A hollow robot joint needs a lining for the user's cables that also carries the output's angle to a sensor at the rear. Distances run rearward from the seat on the output plate.

- Output plate: 18 mm bore, six M2 threads on a 25 mm circle.
- Moving link: centres on a 32 mm diameter that must reach 2.5 mm in front of the seat.
- Cable bundle: 13 mm.
- Bought wear sleeve: 17.4 mm bore, 17.97 mm outside, at 12.2 to 20.2 mm. A seal turning at up to 4,040 rpm runs on it.
- Sensor hub: 17 mm bore, two M1.6 set screws at 58.2 mm. It must come off again.
- Ball bearing: 17 mm bore, at 62.5 to 66.5 mm, in a cover that lifts off rearward.
- Cover's rear face: at 68.5 mm. The tube stays inside it.
- Goes in from the front with the sleeve fitted. The link's load goes through its own screws; the tube sees seal and bearing drag.
- 1,000 a year.

The bearing's 17 mm bore and the cable bundle fix the wall between them. A 15 mm bore leaves 0.98 mm at the rear, so I use 7075-T6, bored while the bar is still stiff and then turned against a tailstock.

The 32 mm flange is 2.5 mm thick: it takes the countersunk M2 screws and is the link's pilot. The bore opens to 18 mm at this end, so cables meet no sharp edge.

The stem is 17.97 mm. The sleeve's seat is 17.44 mm, a press fit of 0.04 mm. The press swells the thin sleeve by about 0.025 mm, from 17.97 to 17.995 mm, which is too close for the plate's 18 mm bore. So the sleeve must be ordered at 17.94 mm outside: pressed on, it is then flush with the stem, and both pass the bore. Behind it the tube drops to 16.97 mm. That gives 0.03 mm of play in the bearing, and the cover can slide off. Hard anodising protects this sliding surface. A layer of 0.03 mm adds as much to a diameter and would use up the play, so the outside is turned 0.03 mm smaller, and the diameters given here hold after anodising.

The set screws bite in a band 3 mm wide and 0.1 mm deep, so their marks don't hold the hub on. The tube ends at 66 mm, under the rear face.

The model, in CadQuery:

```python
"""Centre tube, with z = 0 at its seat on the output plate and z rearward.

The constants that end in _Z count from the output face, the plate's front, which lies TUBE_SEAT in front of the seat.
"""

from math import cos, hypot, radians, sin
import cadquery as cq

PROJECTION = 14.5  # output face to the joint's fixed outer ring
RING_L = 14.5
FLANGE_T = 3
HOUSING_L = 23
COVER_L = 14
LEAD = 0.3  # chamfer at seams, and lead-in of seats and spigots
FINE = 0.2  # broken edge
PILOT_PLAY = 0.03
CASE_PRESS = 0.04
CLEAR = {1.6: 1.8, 2: 2.2, 2.5: 2.7, 3: 3.5}
SUNK_HEAD = {1.6: (3.2, 0.9), 2: (4.48, 1.3)}  # countersunk, M2 to ISO 10642: head, key
TUBE_BEARING = (17, 23, 4)  # 6703
TUBE_SEAL = (18, 24, 3)
WEAR_BORE, WEAR_L = 17.4, 8  # the hardened sleeve on which that seal runs
TUBE_SEAT = 0.5
TUBE_BORE = 15  # it opens to 18 at the output end
TUBE_D = TUBE_SEAL[0]
TUBE_JOURNAL = TUBE_BEARING[0] - PILOT_PLAY  # the tube slides in its bearing, so the cover lifts off
BAND_W, BAND_H = 3, 0.1  # the set screws bite in a sunk band, so their marks don't hold the hub on
TUBE_END = 2.5  # under the rear face
TUBE_FLANGE_D, TUBE_PROUD = 32, 2  # pilot for the load
TUBE_FLANGE_T = TUBE_PROUD + TUBE_SEAT
TUBE_SCREW_R, TUBE_SCREW_ANGLES = 12.5, [60 * k for k in range(6)]
MESH_AT = 5  # from the output face
CAM_RECESS_H = 2.8
CAM_WEB = 2
SHAFT_NOSE_L = 5.2
SET_AT = 1.5
ENCODER_T = 1
BOARD_T = 1.6
BOARD_UNDER = 6.7
LINK_GAP = 3.5
RING_Z = PROJECTION
FLEX_Z = RING_Z + RING_L
HOUSING_Z = FLEX_Z + FLANGE_T
COVER_Z = HOUSING_Z + HOUSING_L
REAR_Z = COVER_Z + COVER_L
CAM_Z = MESH_AT + FINE
SHAFT_Z = CAM_Z + CAM_RECESS_H + CAM_WEB
WEAR_Z = SHAFT_Z + SHAFT_NOSE_L + (TUBE_SEAL[2] - WEAR_L) / 2
BOARD_TOP = REAR_Z - BOARD_UNDER
BOARD_Z = BOARD_TOP - BOARD_T
ENCODER_Z = BOARD_Z - LINK_GAP - ENCODER_T
SET_Z = ENCODER_Z + ENCODER_T + SET_AT


def polar(r, angle):
    return r * cos(radians(angle)), r * sin(radians(angle))


def circle_of(r, angles):
    return [polar(r, a) for a in angles]


def chamfered(section):
    """The corners of a half section, given as (radius, z) or (radius, z, chamfer)."""
    points = []
    for k, (r, z, *size) in enumerate(section):
        for other in (section[k - 1], section[(k + 1) % len(section)]) if size else ():
            share = size[0] / hypot(other[0] - r, other[1] - z)
            points.append((r + (other[0] - r) * share, z + (other[1] - z) * share))
        if not size:
            points.append((r, z))
    return points


WEAR_AT, BAND_AT, TUBE_L = WEAR_Z - TUBE_SEAT, SET_Z - TUBE_SEAT, REAR_Z - TUBE_END - TUBE_SEAT
STEM_R, WEAR_SEAT_R, BAND_R = (TUBE_D - PILOT_PLAY) / 2, (WEAR_BORE + CASE_PRESS) / 2, TUBE_JOURNAL / 2 - BAND_H
TUBE_SECTION = [
    (TUBE_BORE / 2, -TUBE_FLANGE_T, (TUBE_D - TUBE_BORE) / 2), (TUBE_FLANGE_D / 2, -TUBE_FLANGE_T, LEAD), (TUBE_FLANGE_D / 2, 0, FINE),
    (STEM_R, 0), (STEM_R, WEAR_AT), (WEAR_SEAT_R, WEAR_AT), (WEAR_SEAT_R, WEAR_AT + WEAR_L), (TUBE_JOURNAL / 2, WEAR_AT + WEAR_L + 1),
    (TUBE_JOURNAL / 2, TUBE_L, LEAD), (TUBE_BORE / 2, TUBE_L, FINE)]

band = (
    cq.Workplane("XY", origin=(0, 0, BAND_AT))
    .circle(STEM_R)
    .circle(BAND_R)
    .extrude(BAND_W / 2, both=True)
)

tube = (
    cq.Workplane("XZ")
    .polyline(chamfered(TUBE_SECTION))
    .close()
    .revolve(360, (0, 0, 0), (0, 1, 0))
    .cut(band)
    .copyWorkplane(cq.Workplane("back", origin=(0, 0, -TUBE_FLANGE_T)))
    .pushPoints(circle_of(TUBE_SCREW_R, TUBE_SCREW_ANGLES))
    .cskHole(CLEAR[2], SUNK_HEAD[2][0], 90, depth=TUBE_FLANGE_T)
)

result = tube
```
